When a technician sets up the analyzer, its needle has to find a fixed metal point from which all its positions are counted; this part is that point. It stands on a 5 mm steel base plate that can be reached from below. Measured from the plate's top, the deck's underside is at 113.5 mm and its upper face at 117 mm, with a 22 mm hole centred over the part. The needle, 1.2 mm thick with a 0.7 mm tip and a 0.5 mm bore, comes down through that hole and senses earthed metal electrically. If it lands hard, the drive pushes with 27 N. Drops of water and reagent may fall through the hole. One per machine, 1,000 a year.

The point must conduct, resist wet reagent and stay where it is, so I turn it from 303 stainless bar, which cuts freely and needs no coating.

It is 112.5 mm tall, so its top stays 1 mm under the deck, clear of a cloth drawn flat across the hole but open to the needle. A fingertip in a cloth can still reach it, 4.5 mm below the deck's upper face. The shank is 12 mm thick. A sideways force of 1 N at the top bends it by 1 x 112.5³ / (3 x 193,000 x 1,018) = 0.002 mm, too little to matter for a needle.

The last 8 mm are turned down to 4 mm, with a small chamfer that leaves a 3 mm flat. The needle can come down beside this tip and find its side well inside the 22 mm hole. A push of 27 N puts 27 / 0.19 = 142 MPa under the needle's hollow tip, below the steel's yield point.

An M4 thread in the foot takes one screw through the base, which also earths the pin.

The model, in CadQuery:

```python
"""Adjustment pin. The needle finds its own position on it.
z = 0 is the bench; the base plate's top, on which the pin stands, is at z = 33."""

import math
import cadquery as cq

BASE_Z = 33
PIN_TOP = 145.5
PITCH = {3: 0.5, 4: 0.7, 5: 0.8, 6: 1}
LEAD_IN = 0.5


def point(d):
    """What a drill's tip leaves."""
    return d / 2 / tan(59)


def tan(a):
    return math.tan(math.radians(a))


def blind_thread(d, z, depth):
    pilot = depth + 3 * PITCH[d]
    drill = d - PITCH[d]
    return (
        cq.Workplane("XZ", origin=(0, 0, z))
        .polyline([
            (0, 0),
            (d / 2, 0),
            (d / 2, depth),
            (drill / 2, depth),
            (drill / 2, pilot),
            (0, pilot + point(drill)),
        ])
        .close()
        .revolve(360, (0, 0, 0), (0, 1, 0))
    )


pin = (
    cq.Workplane("XY", origin=(0, 0, BASE_Z))
    .circle(12 / 2)
    .extrude(PIN_TOP - 8 - BASE_Z)
    .faces(">Z")
    .workplane()
    .circle(4 / 2)
    .extrude(8)
    .faces("<Z or >Z")
    .edges()
    .chamfer(LEAD_IN)
    .cut(blind_thread(4, BASE_Z, 8.4))
)

result = pin
```
